This housing carries the last joint of a welding robot. Datum: the bend axis (y) crosses the torch axis (x).

- Bend drive: output face at y = −44, 56 mm rim, six M4 threads on a 44 mm circle, a 4 mm pin 22 mm from the axis. The forearm's face lies at y = −50.
- Torch cable: comes along x with a 38 mm end piece.
- Gears: 99 and 75 mm across, the large one on x, the small one 84 mm to +y, between x = 167 and a cover joint at x = 184.
- Gearhead: 32 mm pilot, face at x = 160, four M3 threads on a 41 mm circle, on the small gear's axis. Motor behind it.
- Motor wires arrive along the bend axis.

Loads are 180 N at x = 360 and 70 N m of bend torque. Spatter and grease. 300 a year.

One side plate, from y = −47 to −25, reaches from the bend drive to the gear case. It clears the forearm by 3 mm and leaves the torch axis open, so the cable can bend freely.

The piece needs low mass and deep rooms, at a few hundred a year: sand-cast A356 with two cores, one for the gears and one for the motor. It parts on z = 0 with 1.5° of draft. The gear rooms are milled to 104 and 80 mm, which leaves about 2.5 mm round the teeth and walls of 5 to 6 mm. A 7 mm web between gear room and gearhead takes the pilot. The cable bore is 44 mm, 3 mm clear of the end piece all round.

Grooves in both faces of the plate lead the wires from the bend axis to the motor, under lids. Milling sets all seats; the casting is then tumbled and painted.

CAD program (build123d, mm):

```python
"""Wrist body."""

import math
from collections import namedtuple
from functools import cache
from build123d import *

STOCK = 3  # on cast faces that are machined
DRAFT = 1.5
SLOPE = math.tan(math.radians(DRAFT))
LEAD = 0.5  # lead-in chamfer
DRILL_POINT = 140
PITCH = {3: 0.5, 4: 0.7, 5: 0.8, 6: 1, 8: 1.25, 10: 1.5, 12: 1.75, 16: 2}
CLEAR = {3: 3.4, 4: 4.5, 5: 5.5, 6: 6.6, 8: 9, 10: 11, 16: 18}
WAYS = {"+X": (1, 0, 0), "-X": (-1, 0, 0), "+Y": (0, 1, 0), "-Y": (0, -1, 0), "+Z": (0, 0, 1), "-Z": (0, 0, -1)}


def facing(way, x=0, y=0, z=0):
    """The plane through a point that looks that way."""
    return Plane((x, y, z), (0, 1, 0) if "X" in way else (1, 0, 0), WAYS[way])


def spots(way, level, points):
    """Planes at a level along an axis; points are (y, z) on an X face, (x, z) on a Y face and (x, y) on a Z face."""
    k = "XYZ".index(way[1])
    return [facing(way, *p[:k], level, *p[k:]) for p in points]


def polar(r, angle, centre=(0, 0)):
    return (centre[0] + r * math.cos(math.radians(angle)), centre[1] + r * math.sin(math.radians(angle)))


def bolt_circle(d, count, first=0, centre=(0, 0)):
    return [polar(d / 2, first + 360 * k / count, centre) for k in range(count)]


def four(width, height, centre=(0, 0)):
    return [(centre[0] + u * width / 2, centre[1] + v * height / 2) for u, v in ((1, 1), (-1, 1), (-1, -1), (1, -1))]


def oblong(width, height, r, centre=(0, 0)):
    return [(*p, r) for p in four(width - 2 * r, height - 2 * r, centre)]


def outline(corners, inset=0):
    """The face inside lines and arcs that run round the circles."""
    circles = [(Vector(u, v), r - inset) for u, v, r in corners]
    if len(circles) == 1:
        return Face(Wire.make_circle(circles[0][1], Plane(circles[0][0])))
    normals = []
    for (a, ra), (b, rb) in zip(circles, circles[1:] + circles[:1]):
        along, lean = (b - a).normalized(), (ra - rb) / (b - a).length
        normals.append(along * lean + Vector(along.Y, -along.X) * math.sqrt(1 - lean * lean))
    edges = []
    for k, (centre, r) in enumerate(circles):
        before, after, (following, rf) = normals[k - 1], normals[k], circles[(k + 1) % len(circles)]
        turn = math.degrees(math.atan2(before.cross(after).Z, before.dot(after))) % math.copysign(360, r)
        edges.append(Edge.make_three_point_arc(centre + before * r, centre + before.rotate(Axis.Z, turn / 2) * r, centre + after * r))
        edges.append(Edge.make_line(centre + after * r, following + after * rf))
    return Face(Wire(edges))


def layer(axis, level, corners, inset=0):
    """An outline laid across an axis at that level."""
    return {"X": Plane.YZ.offset(level), "Y": Plane.XZ.offset(-level), "Z": Plane.XY.offset(level)}[axis] * outline(corners, inset)


def prism(axis, start, end, corners, inset=0):
    return Solid.extrude(layer(axis, start, corners, inset), Vector(WAYS["+" + axis]) * (end - start))


def ridged(axis, low, high, pull, reach=400):
    """A slab from low to high along an axis, whose two faces fall away by the draft on both sides of the parting."""
    way, up = Vector(WAYS["+" + axis]), Vector(WAYS["+" + pull])
    across, fall = way.cross(up) * 2 * reach, SLOPE * reach
    corners = [(low, 0), (low + fall, -reach), (high - fall, -reach), (high, 0), (high - fall, reach), (low + fall, reach)]
    return Solid.extrude(Face(Wire.make_polygon([way * a + up * b - across for a, b in corners])), across * 2)


Facing = namedtuple("Facing", "name way level corners hole stock", defaults=(0, STOCK + 1))
Pocket = namedtuple("Pocket", "name way level corners depth stock", defaults=(0,))
Seat = namedtuple("Seat", "name way level points d depth cored fit stock", defaults=(0, False, 0))
Drilled = namedtuple("Drilled", "name way level points d depth")
Reamed = namedtuple("Reamed", "name way level points d depth")
Tapped = namedtuple("Tapped", "name way level points d depth pitch", defaults=(None,))
CENTRE = [(0, 0)]


def pilot(hole):
    """Diameter and full depth of the drill for a hole."""
    if isinstance(hole, Tapped):
        pitch = hole.pitch or PITCH[hole.d]
        return round(hole.d - pitch + 0.001, 1), hole.depth + 2 * pitch
    return (hole.d - 0.2, hole.depth + 1) if isinstance(hole, Reamed) else (hole.d, hole.depth)


def hollows(feature):
    """The solids that a feature takes away."""
    sign = 1 if "+" in feature.way else -1
    if isinstance(feature, (Facing, Pocket)):
        floor = feature.level - sign * getattr(feature, "depth", 0)
        return [prism(feature.way[1], floor, feature.level + sign * feature.stock, feature.corners)]
    r = feature.d / 2
    if isinstance(feature, Seat):
        mouth = [(r + LEAD, 0), (r, -LEAD)] if feature.fit else [(r, feature.stock)]
        points = [(0, mouth[0][1]), *mouth, (r, -feature.depth), (0, -feature.depth)]
    else:
        drill, depth = pilot(feature)
        beyond = [] if isinstance(feature, Drilled) else [(drill / 2, -feature.depth), (drill / 2, -depth)]
        points = [(0, 0), (r, 0), (r, -feature.depth), *beyond, (0, -depth - drill / 2 / math.tan(math.radians(DRILL_POINT / 2)))]
    tool = Solid.revolve(Face(Wire.make_polygon([(u, 0, z) for u, z in points])), 360, Axis.Z)
    return [tool.moved(plane.location) for plane in spots(feature.way, feature.level, feature.points)]


def machine(*features):
    """Cuts the features, one after the other, from the part that is being built."""
    for feature in features:
        add(hollows(feature), mode=Mode.SUBTRACT, clean=False)


def zero_notch(way, level, centre, angle, inner, outer, width=8, depth=7):
    """Each joint has a notch in both its links, cut with their seats. A gauge key enters the pair only at the axis's zero."""
    return Pocket("zero notch", way, level, [(*polar(r, angle, centre), width / 2) for r in (inner, outer)], depth, STOCK)


Gear = namedtuple("Gear", "module teeth start end")
Reducer = namedtuple("Reducer", "spigot back flange thick front circle count screw carrier face out_circle out_count out_screw bore")
RV_50C = Reducer(186, -14, 222, 26, 44, 204, 8, 10, 160, 52, 125, 9, 10, 68)
CYCLO_165 = Reducer(142, -22, 165, 20, 28, 154, 16, 6, 124, 42, 86, 9, 10, 30)
RV_25N = Reducer(113, -20, 133, 18, 26, 123, 16, 5, 94, 40, 68, 9, 8, 25)
WAVE_45 = Reducer(164, -20, 190, 18, 30, 178, 12, 6, 146, 46, 76, 12, 6, 0)
WAVE_17 = Reducer(64, -14, 80, 8, 10, 73, 8, 3, 56, 18, 44, 6, 4, 0)
OUTPUT_DOWEL = {RV_50C: (-62.5, 0), CYCLO_165: (-43, 0), RV_25N: (-34, 0), WAVE_45: (-55, 0), WAVE_17: (0, 22)}  # a diamond pin clocks the link that the output's rim centres


def output_holes(unit, centre=(0, 0)):
    return bolt_circle(unit.out_circle, unit.out_count, 0, centre)


def output_dowel(unit, way, level, centre=(0, 0)):
    """The dowel's hole in the output, or in the link that it turns."""
    u, v = OUTPUT_DOWEL[unit]
    return Reamed("output dowel", way, level, [(centre[0] + u, centre[1] + (v if way == "+Z" else -v))], *((4, 6.5) if unit is WAVE_17 else (6, 8.5)))


BEAM_INNER = -50
J5_SEAT = -62
J6_GEAR = Gear(1.5, 64, 0, 12)
J6_PINION = Gear(1.5, 48, 0, 6)
J6_MOTOR = (J6_GEAR.module * (J6_GEAR.teeth + J6_PINION.teeth) / 2, 0)
PLATE_OUTER, PLATE_INNER = BEAM_INNER + 3, -25
J5_OUTPUT, WRIST_WEB = J5_SEAT + WAVE_17.face, -37
WRIST_PLATE = [(0, 0, 46), (166, -32, 10), (166, 34, 10)]
WRIST_CASE = [(0, 0, 58), (-38, -44, 9), (0, 0, 58), (*J6_MOTOR, 45), (0, 0, 58), (-38, 44, 9)]
MOTOR_BOSS = 122
WRIST_BACK = 145
GEARHEAD_FACE = 160
GEAR_FLOOR = 167
WRIST_JOINT = 184
GEAR_COVER_SCREWS = [(-38, 45), (-38, -45), (52, 42), (52, -42)]
GEAR_COVER_DOWELS = [(39, 46), (39, -46)]
GEARHEAD_PILOT, GEARHEAD_SCREWS = 32, bolt_circle(41, 4, 45)
MOTOR_COVER_SCREWS = bolt_circle(77, 4, -15)
SPINDLE_SEAL = (45, 55, 4)
INNER_LID, INNER_LID_SCREWS = [(0, 0, 39), (86, 0, 17)], [(-24, 24), (-24, -24), (60, 16), (60, -16)]
OUTER_LID, OUTER_LID_SCREWS = [(76, 1, 19), (152, 29, 13)], [(82, -10.5), (73, 14), (130, 9.5)]
GROOVE_START, LEAD_HOLE, WRIST_CLIP = (72, 0), (153, 30), (47, 3.8)
WRIST_CUTS = [
    Facing("joint face", "+X", WRIST_JOINT, oblong(196, 124, 20, (35, 0)), stock=STOCK + 3),
    Seat("gear room", "+X", WRIST_JOINT, CENTRE, 104, WRIST_JOINT - GEAR_FLOOR, cored=36),
    Seat("pinion room", "+X", WRIST_JOINT, [J6_MOTOR], 80, WRIST_JOINT - GEAR_FLOOR),
    Seat("spindle seal seat", "+X", GEAR_FLOOR, CENTRE, SPINDLE_SEAL[1], SPINDLE_SEAL[2], cored=36, fit=True),
    Seat("spindle way", "+X", GEAR_FLOOR - 4, CENTRE, 47, 3, cored=36),
    Seat("cable bore", "+X", GEAR_FLOOR - 7, CENTRE, 44, 17, cored=36),
    Seat("gearhead pilot", "+X", GEAR_FLOOR, [J6_MOTOR], GEARHEAD_PILOT, 12, fit=True),
    Drilled("gearhead screws", "+X", GEAR_FLOOR, [(J6_MOTOR[0] + u, v) for u, v in GEARHEAD_SCREWS], CLEAR[3], 11),
    Tapped("gear cover screws", "+X", WRIST_JOINT, GEAR_COVER_SCREWS, 4, 11),
    Reamed("gear cover dowels", "+X", WRIST_JOINT, GEAR_COVER_DOWELS, 4, 6),
    Seat("motor boss", "-X", MOTOR_BOSS, [J6_MOTOR], 92, 0, cored=60, stock=STOCK + 2),
    Seat("motor room", "-X", MOTOR_BOSS, [J6_MOTOR], 70, GEARHEAD_FACE - MOTOR_BOSS),
    Tapped("motor cover screws", "-X", MOTOR_BOSS, [(J6_MOTOR[0] + u, -v) for u, v in MOTOR_COVER_SCREWS], 3, 8),
    Seat("hub face", "-Y", PLATE_OUTER + 1, CENTRE, 70, 0, stock=2),
    Seat("J5 output seat", "-Y", PLATE_OUTER + 1, CENTRE, WAVE_17.carrier, J5_OUTPUT - PLATE_OUTER - 1, fit=True),
    Seat("sleeve seat", "-Y", J5_OUTPUT, CENTRE, 26, 2),
    Drilled("lead bore", "-Y", J5_OUTPUT + 2, CENTRE, 16, 6),
    Drilled("J5 output screws", "-Y", J5_OUTPUT, output_holes(WAVE_17), CLEAR[4], 8),
    output_dowel(WAVE_17, "-Y", J5_OUTPUT),
    zero_notch("-Y", PLATE_OUTER, (0, 0), 90, 39, 48, 5, 6),
    Pocket("outer lid seat", "-Y", PLATE_OUTER, [(u, v, r + 0.5) for u, v, r in OUTER_LID], 2, 12),
    Pocket("outer lead groove", "-Y", PLATE_OUTER + 2, [(*GROOVE_START, 8.5), (*LEAD_HOLE, 7)], 13),
    Drilled("lead hole", "-Y", PLATE_OUTER + 15, [LEAD_HOLE], 10, 108),
    Tapped("outer lid screws", "-Y", PLATE_OUTER + 2, OUTER_LID_SCREWS, 3, 6),
    Pocket("inner lid seat", "+Y", PLATE_INNER, [(u, v, r + 0.5) for u, v, r in INNER_LID], 1.5, 1),
    Seat("lead room", "+Y", PLATE_INNER - 1.5, CENTRE, 56, PLATE_INNER - 1.5 - WRIST_WEB),
    Pocket("inner lead groove", "+Y", PLATE_INNER - 1.5, [(20, 0, 11), (84, 2, 9)], PLATE_INNER - 1.5 - WRIST_WEB),
    Tapped("inner lid screws", "+Y", PLATE_INNER - 1.5, INNER_LID_SCREWS, 3, 6),
    Tapped("clip screw", "+Y", WRIST_WEB, [WRIST_CLIP], 4, 6.5),
]


@cache
def wrist_body():
    """The wrist as moulded, parted on z = 0: side plate, gear case and motor boss."""
    with BuildPart() as plate:
        add(prism("Y", PLATE_OUTER - 0.5, PLATE_INNER + 0.5, WRIST_PLATE))
        fillet([e for e in plate.edges() if e.bounding_box().size.Y < 1], 5)
        add(ridged("Y", PLATE_OUTER, PLATE_INNER, "Z", 200), mode=Mode.INTERSECT)
    with BuildPart() as body:
        add(prism("X", WRIST_BACK - 0.5, WRIST_JOINT + 10, WRIST_CASE))
        fillet(body.edges().group_by(Axis.X)[0], 6)
        add(ridged("X", WRIST_BACK, WRIST_JOINT + STOCK + 1.5, "Z", 200), mode=Mode.INTERSECT)
        add(prism("X", MOTOR_BOSS - 10, GEARHEAD_FACE, [(*J6_MOTOR, 43)]) & ridged("X", MOTOR_BOSS - STOCK - 1, 200, "Z", 200))
        add(plate.part)
    return body.part


@cache
def wrist_cores():
    with BuildPart() as gears:
        add([prism("X", GEAR_FLOOR + STOCK, 230, [circle]) for circle in ((0, 0, 49), (*J6_MOTOR, 37))])
        add(prism("X", WRIST_BACK - 30, WRIST_JOINT, [(0, 0, 19)]))
        add(ridged("X", WRIST_BACK - 22, WRIST_JOINT + 32, "Z", 200), mode=Mode.INTERSECT)
    return gears.part, prism("X", 60, GEARHEAD_FACE - STOCK, [(*J6_MOTOR, 32)]) & ridged("X", MOTOR_BOSS - 50, 200, "Z", 200)


with BuildPart() as wrist:
    add(wrist_body())
    for core in wrist_cores():
        add(core, mode=Mode.SUBTRACT)
    machine(*WRIST_CUTS)

result = wrist.part
```
